A cargo drone is loaded through the top of its nose. The cover must lift off without tools and lie flush. 40 a year.

Side view, y aft and z up from the ground:
- Opening edge: (-1,400, 680), (-1,040, 420), (-524, 576), (-406, 686), (-300, 950), inner corners blended at 180 mm. The cover is all above it.
- Hull spline rows, as y: half width, bottom, top, corner bulge. -1,230: 98, 356, 541, 5 %. -1,000: 202, 284, 650, 9 %. -700: 290, 227, 742, 11 %. -350: 313, 194, 800, 8 %. 0: 298, 187, 799, 6 %.
- A ledge reaches 16 mm into the opening, 1.3 mm below the outer surface.
- A latch keeper on each side, at y -518 and 64° from the top, has two M3 screws 14 mm apart, in a row square to the line towards its latch at y -482 and 73°.
- A tongue is bonded inside, on the centre line near the front.

It comes off forwards and up at 42°. Suction reaches 500 Pa.

The cover is a single shell that follows the hull, about 0.8 m long and almost as wide as the fuselage. I press it from thermoset (bakelite), because a double curve of this size comes out of one tool with no hand forming. An even 1.2 mm wall suits pressing, and it sits flush on the ledge with 0.1 mm to spare.

The tool opens along a line leaning 33° forward of upright. Near the nose the edge dips below the hull's widest line, and a straight upward pull would catch there. The forward lean lets the sides draw, because the hull narrows towards the nose.

All round, the edge stays 0.5 mm inside the opening, so the cover lifts away freely. The only holes are four of 3.4 mm for the two keepers, drilled after pressing. The ledge supports the rim when something presses it inwards. Against suction only the tongue and the two keepers hold it, and that is too little for a plain wall: midway between them the edge lies 0.33 m from the crown, so a free arch would bear 500 × 0.33² / 2 = 27 N m per metre, which is 113 MPa in a 1.2 mm wall, and bakelite breaks at about 70. The double curve takes a share that I can't count on, so a plain rim could lift or crack in flight.

Five hoops are therefore pressed with the wall, 35 mm deep and at most 160 mm apart. They stand along the tool's opening, so they draw with it, and they thin from 4.5 mm at the crown by half a degree a side. Along them the edge lies up to 0.36 m from the crown, so each bears 500 × 0.36² / 2 × 0.16 = 5.2 N m, which is under 7 MPa. A hoop 4 mm thick has 14,300 mm⁴, and at 7 GPa its edge moves out by 80 × 0.36⁴ / (8 × 7 × 14.3) = 0.0017 m, or 1.7 mm, without any help from the wall. Seen from the side, the hoops end 24 mm inside the opening, 8 mm clear of the ledge. They are thicker than the wall, so they cure last and can leave faint lines outside, which are filled before painting.

The model, in CadQuery:

```python
"""Cargo hatch, drawn with z along the tool's opening: turn it by +33 degrees about x to bring it to the brief's y and z."""

import math
import cadquery as cq

SKIN = 1.2
SEAM = 0.5  # gap round hatches
FUSELAGE_ROWS = (
    (-1328, 3, 432, 438, 0), (-1328, 30, 408, 468, 0), (-1230, 98, 356, 541, 5), (-1000, 202, 284, 650, 9),
    (-700, 290, 227, 742, 11), (-350, 313, 194, 800, 8), (0, 298, 187, 799, 6), (350, 254, 240, 757, 6),
    (700, 161, 382, 688, 4), (1000, 60, 534, 634, 0), (1158, 4, 615, 623, 0))
AROUND, FIRST_ANGLE = 32, 202.5
SHOULDER = 0.35  # its back is flatter than its belly
HATCH_LINE = (-1400, 680), (-1040, 420), (-524, 576), (-406, 686), (-300, 950)
HATCH_BLEND = 180
HATCH_LIFT = 42
HATCH_RIBS = (-530, 1092), (-370, 1055), (-210, 1004), (-50, 943), (40, 902)  # y and crown of each hoop, with z along the tool's opening
RIB_ROOT, RIB_DEPTH, RIB_END, RIB_DRAFT = 4.5, 35, 24, 0.5  # thickness at the crown, depth, distance from the opening's edge, degrees a side
LATCH_AT, KEEPER_AT = (-482, 73), (-518, 64)  # y, and degrees from the top
LATCH_SCREWS = (0, -7), (0, 7)
SCREW_HOLE = 3.4
HATCH = 90 - HATCH_LIFT - 15  # its mould opens along z turned by this about x


def sin(degrees):
    return math.sin(math.radians(degrees))


def cos(degrees):
    return math.cos(math.radians(degrees))


def mix(a, b, t):
    return tuple(p + (q - p) * t for p, q in zip(a, b))


def row(u):
    spans = len(FUSELAGE_ROWS) - 3
    knots, t = [0] * 3 + list(range(spans + 1)) + [spans] * 3, u * spans
    first = min(max(int(t), 0), spans - 1)
    rows = list(FUSELAGE_ROWS[first:first + 4])
    for depth in (1, 2, 3):
        for j in range(3, depth - 1, -1):
            low, high = knots[first + j], knots[first + j + 4 - depth]
            rows[j] = mix(rows[j - 1], rows[j], (t - low) / (high - low))
    return rows[3]


def find(y):
    low, high = 0.0, 1.0
    for _ in range(36):
        u = (low + high) / 2
        low, high = (u, high) if row(u)[0] < y else (low, u)
    return u


def skin(u, angle):
    """angle: from the top toward +x."""
    y, half, bottom, top, bulge = row(u)
    corner = sin(2 * angle) ** 2
    reach = 1 + bulge / 100 * corner * (0.55 + 0.45 * corner) * (1 + SHOULDER * cos(angle))
    x, rise = half * reach * sin(angle), reach * cos(angle)
    return cq.Vector(x, y, (top - bottom) / 2 * rise + (top + bottom) / 2)


def normal(u, angle):
    return (skin(u, angle + 0.1) - skin(u, angle - 0.1)).cross(skin(u + 1e-4, angle) - skin(u - 1e-4, angle)).normalized()


def point(u, angle, inset):
    out = normal(u, angle)
    return skin(u, angle) - cq.Vector(out.x, 0, out.z) * (inset / max(1 - out.y ** 2, 0.08))


def ring(points):
    return cq.Wire.assembleEdges([cq.Edge.makeSpline(points, periodic=True, parameters=list(range(len(points) + 1)))])


def body(inset, start, end, sections=24):
    """A streamlined body along y."""
    first, last = find(start), find(end)
    fine = [first + (last - first) * k / 600 for k in range(601)]
    rows, run, count = [row(u) for u in fine], [0], sections - 1
    for a, b in zip(rows, rows[1:]):
        run.append(run[-1] + math.dist(a[:4], b[:4]) / math.sqrt(a[1] + 4))
    chosen = [fine[min(range(601), key=lambda i: abs(run[i] - run[-1] * k / count))] for k in range(count + 1)]
    angles = [FIRST_ANGLE + 360 * k / AROUND for k in range(AROUND)]
    return cq.Workplane(obj=cq.Solid.makeLoft([ring([point(u, a, inset) for a in angles]) for u in chosen]))


def nose_body(inset):
    return body(inset, -1275 - inset, -300 + inset)


def hatch_prism(inset):
    return (
        cq.Workplane("YZ", origin=(-450, 0, 0))
        .polyline(HATCH_LINE).close()
        .offset2D(-inset)
        .extrude(900)
        .edges("|X").edges("not(<Y or >Y)")
        .fillet(HATCH_BLEND - inset)
    )


def keeper_holes():
    u, angle = find(KEEPER_AT[0]), KEEPER_AT[1]
    origin, out = skin(u, angle), normal(u, angle)
    along = skin(find(LATCH_AT[0]), LATCH_AT[1]) - origin
    reach = 3 + SCREW_HOLE / 2
    return (
        cq.Workplane(cq.Plane(origin, along - out * out.dot(along), out))
        .workplane(offset=-reach)
        .pushPoints(LATCH_SCREWS)
        .circle(SCREW_HOLE / 2)
        .extrude(2 * reach)
        .mirror("YZ", union=True)
    )


rib_root = nose_body(SKIN / 2)  # rooted in the middle of the wall
rib_opening = hatch_prism(RIB_END)
rib_inside = body(SKIN + RIB_DEPTH, -1100, -300)


def hatch_rib(y, crown):
    """A hoop pressed with the wall, against suction. It stands along the tool's opening, and thins downward for draft."""
    edge = [(RIB_ROOT / 2 + dz * sin(RIB_DRAFT), crown + dz) for dz in (-200, 20)]
    return (
        cq.Workplane("YZ", origin=(-450, 0, 0))
        .polyline([(y + half, z) for half, z in edge] + [(y - half, z) for half, z in reversed(edge)]).close()
        .extrude(900)
        .rotate((0, 0, 0), (1, 0, 0), HATCH)
        .intersect(rib_root)
        .intersect(rib_opening)
        .cut(rib_inside)
    )


part = nose_body(0).intersect(hatch_prism(SEAM)).cut(nose_body(SKIN))
for spot in HATCH_RIBS:
    part = part.union(hatch_rib(*spot))
part = part.cut(keeper_holes())

result = part.rotate((0, 0, 0), (1, 0, 0), -HATCH)
```
